In a saw's blade clamp, a knob drives two 5 mm balls up and down by 3.8 mm while they circle through 135 degrees. Your part turns that into a lift. Heights are from the plane of the ball centres, with the clamp open.

- The balls sit opposite each other, 9 mm from the axis. A fixed sleeve with a 16 mm bore guides the part.
- A pull rod comes from above. Its head is 11 mm across and 2.5 mm thick, with its underside at +3.9 mm, and a 7.3 mm spring stands on it. It presses down with 110 N.
- Shut, the balls are 3.8 mm lower and the rod hangs 2.5 to 3.1 mm lower, touching nothing. If the blade is levered, your part must stop the rod 2.2 mm below its open place.
- A light spring, 9.4 mm outside, pushes your part up from a floor at -9.3 mm.

The rod is already in place when this part is fitted, before the sleeve. Greased; 1,500 a year.

The balls circle while the rod does not, so the balls run in a ring groove all round the body, cut to their own 2.5 mm radius. The body is 15.94 mm across, for a sliding fit in the sleeve.

A T-slot cut right across the top lets the part hook onto the rod's head from the side; the sleeve then keeps it there. The slot is 12 mm wide, for the 11 mm head. Its floor is at +3.9 mm, where it lifts the rod. Its height follows from the catch: 2.5 + 3.8 - 2.2 = 4.1 mm. The mouth is 8 mm wide, to pass the spring, between lips 1.5 mm thick.

From below, a 10 mm bore takes the light spring. The body ends at -3.7 mm, so it still clears the floor by 1.8 mm when shut.

Ball contact needs a hard surface: 420 stainless, turned and milled, hardened to 50 HRC and ground outside.

CAD program (CadQuery, mm):

```python
"""Plunger."""

import cadquery as cq

EDGE = 0.3
COLLET_GAP = 4
COLLET_LOCK = 1.8
RETAINER_Z = -20.3
RETAINER_T = 2.5
SLEEVE_D = 20
SLEEVE_BORE = 16
BALL_D = 5
BALL_R = 9
BALL_Z = -26.7
CAM_LIFT = 3.8
RACE_R = BALL_R - 0.03
PLUNGER_D, PLUNGER_END, TEE_FLOOR = SLEEVE_BORE - 0.06, -3.7, RETAINER_Z - RETAINER_T - BALL_Z
TEE_W, TEE_H, TEE_MOUTH = 12, RETAINER_T + CAM_LIFT - COLLET_GAP + COLLET_LOCK, 8  # the T-slot's floor lifts the retainer; shut, its lips lock it down
PLUNGER_TOP = TEE_FLOOR + TEE_H + 1.5
PLUNGER_IN, PLUNGER_IN_TOP = 10, TEE_FLOOR - 1.5
UP = (True, True, False)

blank = (
    cq.Workplane("XY", origin=(0, 0, PLUNGER_END))
    .circle(PLUNGER_D / 2)
    .extrude(PLUNGER_TOP - PLUNGER_END)
    .faces("<Z or >Z")
    .edges()
    .chamfer(EDGE)
    .faces("<Z")
    .workplane(origin=(0, 0, PLUNGER_END))
    .hole(PLUNGER_IN, PLUNGER_IN_TOP - PLUNGER_END)
)

race = cq.Workplane("XZ").moveTo(RACE_R, 0).circle(BALL_D / 2).revolve(360, (0, 0, 0), (0, 1, 0))

tee = cq.Workplane("XY", origin=(0, 0, TEE_FLOOR))
plunger = (
    blank.cut(race)
    .cut(tee.box(SLEEVE_D, TEE_W, TEE_H, centered=UP))
    .cut(tee.box(SLEEVE_D, TEE_MOUTH, PLUNGER_TOP, centered=UP))
)

result = plunger
```
